Datum: a digit's knuckle axis, with "behind" towards the back of the hand. The part fixes a removable digit to its seat, a flat 7.5 mm below the axis, 16.6 mm wide, from 6.8 mm before to 13.8 mm behind. Four M2 countersunk screws go down into it, 3.3 mm either side, 0.6 and 10.5 mm behind.

The digit's foot slides in from behind. It is 9.6 mm wide, its sole 5.9 mm below the axis and its front 3.4 mm before it, with a keel 2.4 mm wide and 0.6 mm deep. Two toes, 2.5 to 4.8 mm off the middle, reach 1.4 mm further forward; their tops are 3.7 mm below the axis. An M2 x 6 cap screw enters the foot from the front, 4.9 mm below. The closed digit comes to rest on the part in front of the foot, 2.3 mm below the axis.

Contact carriers beside the foot have 1.8 mm pegs, 4.2 and 9 mm behind and 4.1 mm below. The right-hand one's 0.8 mm lead leaves at the front.

25 kg on the digit lift the toes with 1,000 N together. 500 a year.

High local force in a small part calls for metal. I mill it from 7075-T6 and anodise it.

It is a channel 16 mm wide and 20 mm long, with 1.2 mm cheeks and a 1.6 mm floor, open behind so that the foot slides in. A groove 2.46 mm wide guides the keel.

The toes hook under the front wall. Their two windows are milled from below and leave roofs 1.32 mm thick, with 0.08 mm of play so that any digit fits. Each roof takes 500 N on three sides, about 9 mm² with the windows' round corners, so 55 MPa in shear.

The front wall is 3.1 mm thick, with the cap screw's head sunk 2 mm into it. The four floor screws have 4.6 mm countersinks, which put their heads under the sliding face. The cheeks have 2 mm holes for the pegs, and a 2.4 mm notch lets the lead out under the front wall. Inside corners have a 1.1 mm radius for the cutter.

The model, in build123d:

```python
"""Knuckle base."""

from build123d import *

BASE_W, BASE_FRONT, BASE_BACK, BASE_BOTTOM, BASE_TOP, BASE_WALL = 16, -6.5, 13.5, -7.5, -2.3, 1.2
FLOOR, FOOT_Y, FOOT_Z, KEEL_W, FOOT_PLAY, CHEEK_TOP, CHEEK_RISE = -5.9, -3.4, -6.5, 2.4, 0.03, -1.2, (7, 9)
WING_TOP = -3.7
TOE_X = 2.5
TOE_WINDOW = ((TOE_X - 0.1, 5.8), (-5.6, -2.3))
TOE_PLAY = 0.08  # any digit's toes slide under any anodised base's roofs, which are milled from the other side than its floor
RETAIN_Z = -4.9
RETAIN_SEAT = 4
RETAIN_HEAD = 2
M2_CLEAR = 2.2
M2_SINK = 4.6
MOUNT_HOLES = [(x, y) for y in (0.6, 10.5) for x in (-3.3, 3.3)]  # the heads lie clear of the contacts
PEG_HOLES, PEG_D = ((4.2, -4.1), (9, -4.1)), 2
NOTCH_X, NOTCH_W, NOTCH_H, NOTCH_L = 5.5, 2.4, 2.4, 5.2
INSIDE = BASE_W / 2 - BASE_WALL


def circles(plane, d, *centres):
    with BuildSketch(plane) as sketch:
        with Locations(*(centres or [(0, 0)])):
            Circle(d / 2)
    return sketch.sketch


def patch(plane, u, v, radius=0):
    """A rectangle from u[0] to u[1] and from v[0] to v[1]."""
    with BuildSketch(plane) as sketch:
        with Locations((sum(u) / 2, sum(v) / 2)):
            Rectangle(abs(u[1] - u[0]), abs(v[1] - v[0]))
        if radius:
            fillet(sketch.vertices(), radius)
    return sketch.sketch


def outline(plane, points):
    with BuildSketch(plane) as sketch:
        with BuildLine():
            Polyline(*points, close=True)
        make_face()
    return sketch.sketch


def at_y(y):
    """Looks to the palm side: x and z are its axes, and it extrudes to -y."""
    return Plane.XZ.offset(-y)


def base_channel():
    with BuildSketch() as channel:
        add(patch(Plane.XY, (-INSIDE, INSIDE), (FOOT_Y, BASE_BACK + 5), 1.1))  # round corners
    return channel.sketch


def base_groove():
    half = KEEL_W / 2 + FOOT_PLAY
    with BuildSketch() as groove:
        add(patch(Plane.XY, (-half, half), (FOOT_Y, BASE_BACK + 5)))
        add(patch(Plane.XY, (-3.2, 3.2), (FOOT_Y, FOOT_Y + 2.3), 1.1))  # relief for the keel's square corners
    return groove.sketch


def base_windows():
    """Milled from below; the foot's toes slide under their roofs."""
    with BuildSketch() as windows:
        add(patch(Plane.XY, *TOE_WINDOW, 1.1))
        mirror(about=Plane.YZ)
    return windows.sketch


def base_side():
    return [(BASE_FRONT, BASE_BOTTOM), (BASE_BACK, BASE_BOTTOM), (BASE_BACK, CHEEK_TOP), (CHEEK_RISE[1], CHEEK_TOP),
            (CHEEK_RISE[0], BASE_TOP), (BASE_FRONT, BASE_TOP)]


def base_notch():
    return patch(Plane.XY, (NOTCH_X - NOTCH_W / 2, NOTCH_X + NOTCH_W / 2), (BASE_FRONT - 3, BASE_FRONT + NOTCH_L), 1.1)


with BuildPart() as base:
    extrude(outline(Plane.YZ, base_side()), BASE_W / 2, both=True)
    extrude(Pos(0, 0, FLOOR) * base_channel(), 8, dir=(0, 0, 1), mode=Mode.SUBTRACT)
    extrude(Pos(0, 0, FOOT_Z) * base_groove(), 1, dir=(0, 0, 1), mode=Mode.SUBTRACT)
    extrude(Pos(0, 0, BASE_BOTTOM) * base_notch(), NOTCH_H, dir=(0, 0, 1), mode=Mode.SUBTRACT)
    extrude(Pos(0, 0, BASE_BOTTOM) * base_windows(), WING_TOP + TOE_PLAY - BASE_BOTTOM, dir=(0, 0, 1), mode=Mode.SUBTRACT)
    extrude(circles(at_y(BASE_FRONT), RETAIN_SEAT, (0, RETAIN_Z)), -RETAIN_HEAD, mode=Mode.SUBTRACT)
    extrude(circles(at_y(BASE_FRONT), M2_CLEAR, (0, RETAIN_Z)), BASE_FRONT - FOOT_Y, mode=Mode.SUBTRACT)
    extrude(circles(Plane.YZ, PEG_D, *PEG_HOLES), BASE_W, both=True, mode=Mode.SUBTRACT)
    with Locations(*[(x, y, FLOOR) for x, y in MOUNT_HOLES]):
        CounterSinkHole(M2_CLEAR / 2, M2_SINK / 2, 3, 90)

result = base.part
```
